Design the shaft of a 1 kW servo motor, 2500 rpm, 12 N m peak. Positions are from the mounting face, plus to the rear.

- Output: 22 h6 out to −57, key 6 × 6 × 40 centred at −34, where 600 N acts across.
- Thrust 300 N either way, taken by the front bearing.
- Seal for a 25 mm shaft, lip at −3.3, pushed on from the front.
- Front bearing 25 × 15 mm from 2.5, fitted from the front; shoulder up to 33.6.
- Rotor core: bore 30 mm, from 30 to 75, with a 3 mm ring at each end; pushed on from the rear and clocked by a 6 mm key.
- Rear bearing 20 × 14 mm from 91.
- Encoder hub: 1:10 taper, 9 mm across at 119.5, drawn on by a central M4 screw. The way to it is 30 mm wide.
- 20,000 a year.

Bearings, seal and rotor core go on from one end or the other, so diameters step down both ways from one 33 mm collar. The front bearing stops against it on one side and the rotor's first ring on the other. A circlip groove ahead of the bearing takes thrust the other way.

I turn it from C45 bar and grind the fits between centres. Bending peaks at 26.4 N m in the front bearing, 17 MPa on 25 mm, so the bores set the sizes and plain C45 is strong enough.

The seal's track can be hardened against wear. At 24.9 mm it lets the bearing pass without scratching it, and a cone under 30 degrees leads the lip up from 22 mm. The core sits on a knurl 0.06 mm over its bore, with a second keyway in line with the first. Both bearing journals are 0.01 mm over size, with reliefs at their shoulders.

CAD program (FreeCAD, mm):

```python
"""Shaft."""

import math
import FreeCAD as App
import Part
from FreeCAD import Vector

FLANGE_T = 14.5
HOUSING_L = 87.5
SHIELD_T = 11
SHIELD_AT = FLANGE_T + HOUSING_L
LEAD_IN = 0.5
PITCH = {3: 0.5, 4: 0.7, 5: 0.8, 6: 1}
DRILL_POINT = 140
FRONT_BEARING, FRONT_BEARING_AT = (25, 52, 15, 33.6), 2.5
REAR_BEARING, REAR_BEARING_AT = (20, 47, 14, 28.6), 91
SHAFT_CLIP_GROOVE = 23.9
SHAFT_CLIP_SLOT = 1.3
FRONT_BEARING_END = FRONT_BEARING_AT + FRONT_BEARING[2]
REAR_BEARING_END = REAR_BEARING_AT + REAR_BEARING[2]
SEAT_H = 2.5
STANDOFF_H = 1.5  # the height of the stand-offs that carry the encoder
SEAT_AT = SHIELD_AT + SHIELD_T + SEAT_H + STANDOFF_H
SHEET_T, SHEETS, STACK_AT = 0.5, 90, 30
STACK_L = SHEETS * SHEET_T
STACK_END, STACK_MID = STACK_AT + STACK_L, STACK_AT + STACK_L / 2
CORE_BORE = 30
RING_T = 3
SHAFT_D, SHAFT_OUT, SHOULDER_AT = 22, 57, -7
KEY_W = 6
KEY_L = 40
KEY_DEPTH = 3.5
KEY_AT = -34
KEYWAY_W = KEY_W - 0.02  # P9
KEYS = [(KEY_AT, SHAFT_D), (STACK_MID, CORE_BORE)]  # the second key clocks and drives the rotor core
TRACK_D, TRACK_FROM, TRACK_TO = 24.9, -4.4, -1.2  # the seal's track lies within 25 h11 and clears the bearing's bore; its lead-in rises from the 22 end at under 30 degrees, ISO 6194
END_M, END_TAP, END_DRILL, END_MOUTH_D = 6, 14, 18, 7.5
SEAT_OVER, KNURL_OVER = 0.01, 0.06  # k5 under the bearings; over the bore of the core
COLLAR_D, BACK_D, TAIL_D = 33, 26, 14
COLLAR_END, KNURL_END = STACK_AT - RING_T, STACK_END + RING_T + 2
JOURNAL_END, TAIL_END = REAR_BEARING_END + 1, SEAT_AT + 0.5
RELIEF_W, RELIEF_DEPTH = 2, 0.3
TAPER_D, TAPER, TAPER_AT, SHAFT_END = 9, 1 / 10, SEAT_AT + 2.5, SEAT_AT + 13.5  # the encoder's 1:10 taper
TAIL_M, TAIL_TAP, TAIL_DRILL, TAIL_MOUTH_D = 4, 9, 12, 4.6


def tan(degrees):
    return math.tan(math.radians(degrees))


def half_section(points):
    """The section through (radius, z) that is revolved about Z."""
    corners = [Vector(r, 0, z) for r, z in points]
    return Part.Face(Part.makePolygon(corners + corners[:1]))


def revolved(points):
    return half_section(points).revolve(Vector(0, 0, 0), Vector(0, 0, 1), 360)


def facing(z):
    """The plane at z that looks toward the front."""
    return App.Placement(Vector(0, 0, z), App.Rotation(Vector(1, 0, 0), 180))


def tapped(size, thread, drill):
    """A blind tapped hole from z = 0 down: the thread at its major diameter, then the tap drill and its point."""
    core = (size - PITCH[size]) / 2
    return revolved([(0, 0), (size / 2, 0), (size / 2, -thread), (core, -thread), (core, -drill), (0, -drill - core / tan(DRILL_POINT / 2))])


def shaft_profile():
    """(radius, z) along the shaft from its output end."""
    out, front, rear = SHAFT_D / 2, (FRONT_BEARING[0] + SEAT_OVER) / 2, (REAR_BEARING[0] + SEAT_OVER) / 2
    collar, knurl, back, tail, cone = COLLAR_D / 2, (CORE_BORE + KNURL_OVER) / 2, BACK_D / 2, TAIL_D / 2, TAPER_D / 2
    return [(out - 1, -SHAFT_OUT), (out, -SHAFT_OUT + 1), (out, SHOULDER_AT),
            (TRACK_D / 2, TRACK_FROM), (TRACK_D / 2, TRACK_TO), (front, TRACK_TO + LEAD_IN),
            (front, FRONT_BEARING_END), (collar - LEAD_IN, FRONT_BEARING_END), (collar, FRONT_BEARING_END + LEAD_IN), (collar, COLLAR_END),
            (knurl, COLLAR_END), (knurl, KNURL_END - 1.5), (knurl - LEAD_IN, KNURL_END), (back, KNURL_END), (back, REAR_BEARING_AT),
            (rear, REAR_BEARING_AT), (rear, JOURNAL_END - LEAD_IN), (rear - LEAD_IN, JOURNAL_END), (tail, JOURNAL_END), (tail, TAIL_END - LEAD_IN), (tail - LEAD_IN, TAIL_END),
            (cone, TAIL_END), (cone, TAPER_AT), (cone - (SHAFT_END - TAPER_AT) * TAPER / 2, SHAFT_END)]


def shaft_grooves():
    """(from, width, floor diameter, the diameter that it is cut into): the circlip's groove and the reliefs at the shoulders."""
    return [(FRONT_BEARING_AT - SHAFT_CLIP_SLOT, SHAFT_CLIP_SLOT, SHAFT_CLIP_GROOVE, FRONT_BEARING[0]),
            *[(z, RELIEF_W, d - 2 * RELIEF_DEPTH, d) for z, d in [(FRONT_BEARING_END - RELIEF_W, FRONT_BEARING[0]), (REAR_BEARING_AT, REAR_BEARING[0])]]]


def keyway(x, at):
    """The round-ended slot from its floor at x outward, centred at z = at."""
    r = KEYWAY_W / 2
    low, high = at - KEY_L / 2 + r, at + KEY_L / 2 - r
    outline = Part.Wire([
        Part.LineSegment(Vector(x, r, low), Vector(x, r, high)).toShape(),
        Part.Arc(Vector(x, r, high), Vector(x, 0, high + r), Vector(x, -r, high)).toShape(),
        Part.LineSegment(Vector(x, -r, high), Vector(x, -r, low)).toShape(),
        Part.Arc(Vector(x, -r, low), Vector(x, 0, low - r), Vector(x, r, low)).toShape(),
    ])
    return Part.Face(outline).extrude(Vector(KEY_W, 0, 0))


shaft = revolved([(0, -SHAFT_OUT), *shaft_profile(), (0, SHAFT_END)])
for z, width, floor, d in shaft_grooves():
    shaft = shaft.cut(revolved([(floor / 2, z), (d, z), (d, z + width), (floor / 2, z + width)]))
for at, d in KEYS:
    shaft = shaft.cut(keyway(d / 2 - KEY_DEPTH, at))
# tapped centre holes
for end, size, thread, drill, mouth in [(facing(-SHAFT_OUT), END_M, END_TAP, END_DRILL, END_MOUTH_D), (App.Placement(Vector(0, 0, SHAFT_END), App.Rotation()), TAIL_M, TAIL_TAP, TAIL_DRILL, TAIL_MOUTH_D)]:
    depth = mouth / 2 / tan(30)
    countersink = Part.makeCone(0, mouth / 2, depth, Vector(0, 0, -depth))
    for tool in (tapped(size, thread, drill), countersink):
        shaft = shaft.cut(tool.transformed(end.toMatrix()))

result = shaft.removeSplitter()
Part.show(result)
```
